- The part turns a screw's rotation into spring compression in an air pressure regulator. It moves along the screw and must not rotate.
- Datum: the underside of the screw's 16 mm collar; distances run downwards.
- Screw: M8 × 1.25, left-handed, with thread starting at 1.25 mm. A 10 mm riveted head stops the part at 22.4 mm.
- The part must be able to touch the collar, and travel at least 11 mm from there.
- It slides in a plastic hexagonal bore, 24.4 mm across flats at the top and 24.7 mm at 14.9 mm down.
- The compression spring below is 22 mm outside and 14.4 mm inside. It pushes up with 840 N at full travel and must stay centred.
- Greased once, −5 to 60 °C, indoors.
- Yearly need: 100,000.

The part is a hexagonal flange with a hub, a shape that cold heading forms in C10C steel without waste; the thread is tapped afterwards and the part zinc plated.

The flange is 24 mm across flats, 0.4 mm less than the bore at its tightest, and 3.5 mm thick. The spring loads it 2.35 mm outside the hub: 840 × 2.35 / 87 mm³ gives about 23 MPa in bending, which is low for this steel.

The hub is 13.5 mm in diameter and goes inside the spring with 0.45 mm to spare all round, which centres it. It reaches 7 mm below the flange, for a total of 10.5 mm. That leaves 11.9 mm of travel before the riveted head.

The screw's thread stops short of its collar, so the top 2 mm of the hole is opened to 8.4 mm. Without that, the nut would jam on the run-out before touching the collar. 8.5 mm of thread remains.

CAD program (CadQuery, mm):

```python
"""Adjusting nut. Slides in the plastic hexagonal bore; its counterbore clears the thread's run-out under the collar.
z = 0 is the nut's top face, which meets the collar at the start of its travel; z points up, towards the collar"""

import math

import cadquery as cq

SCREW_THREAD = (8, 1.25)
NUT_AF, NUT_T, NUT_HUB, NUT_RELIEF = 24, 3.5, (13.5, 7), (8.4, 2)

nut = (
    cq.Workplane("XY")
    .polygon(6, NUT_AF / math.cos(math.pi / 6))
    .extrude(-NUT_T)
    .faces("<Z")
    .workplane()
    .circle(NUT_HUB[0] / 2)
    .extrude(NUT_HUB[1])
    .faces(">Z")
    .workplane()
    .cboreHole(SCREW_THREAD[0], NUT_RELIEF[0], NUT_RELIEF[1])
)

result = nut
```
